- Job: carry the magnets of a small pan motor, and the magnetic flux from each one to the next.
- Datum: motor axis, with heights from the motor's mounting face.
- Fourteen magnets are bonded inside, outer radius 15.73 mm, from 7.5 to 11.9 high. Each is 5.2 mm wide at its inner face and gives about 1.1 T in the air gap.
- An aluminium cap closes the top: its skirt is 31.54 mm across from 11.9 to 13.5, with a flat rim above. The ring is pressed on and bonded there.
- The fixed base ends at height 7.0 and must not be touched.
- Round the outside, nothing comes within 19 mm of the axis.
- Quantity 1,500 a year. Outdoor use, dry.

Half of each magnet's flux runs through the ring's wall: 1.1 T × 5.2 × 4.4 / 2 = 12.6 µWb. The ring is 6.2 mm high, so a 1 mm wall would have to carry 2.0 T, where mild steel is saturated. At 1.5 mm it carries 1.35 T.

That makes it 31.5 mm inside and 34.5 mm outside. The bore is 0.04 mm under the cap's skirt for the press, and leaves a 0.02 mm glue line behind the magnets. The lower edge stands 0.3 mm clear of the fixed base, and the upper edge stops on the cap's rim.

I turn it from S235 tube in one chucking, so that bore and outside run true together. The outer edges get 0.2 mm chamfers. It is tumbled and blackened against rust.

The model, in OpenSCAD:

```openscad
// Yaw flux ring.

$fn = 192;

edge_break = 0.2;

// A 12-slot, 14-pole outrunner. Heights run from the mounting face of its base.
d = 34.5;  // outside
rim_z = 7;  // top of the base's rim
ring_top = 13.5;
ring_t = 1.5;  // wall of the flux ring

motor_gap = 0.3;

module ring() {
    r = d / 2;
    bottom = rim_z + motor_gap;

    rotate_extrude()
        polygon([
            [r - ring_t, bottom],
            [r - edge_break, bottom],
            [r, bottom + edge_break],
            [r, ring_top - edge_break],
            [r - edge_break, ring_top],
            [r - ring_t, ring_top]
        ]);
}

ring();
```
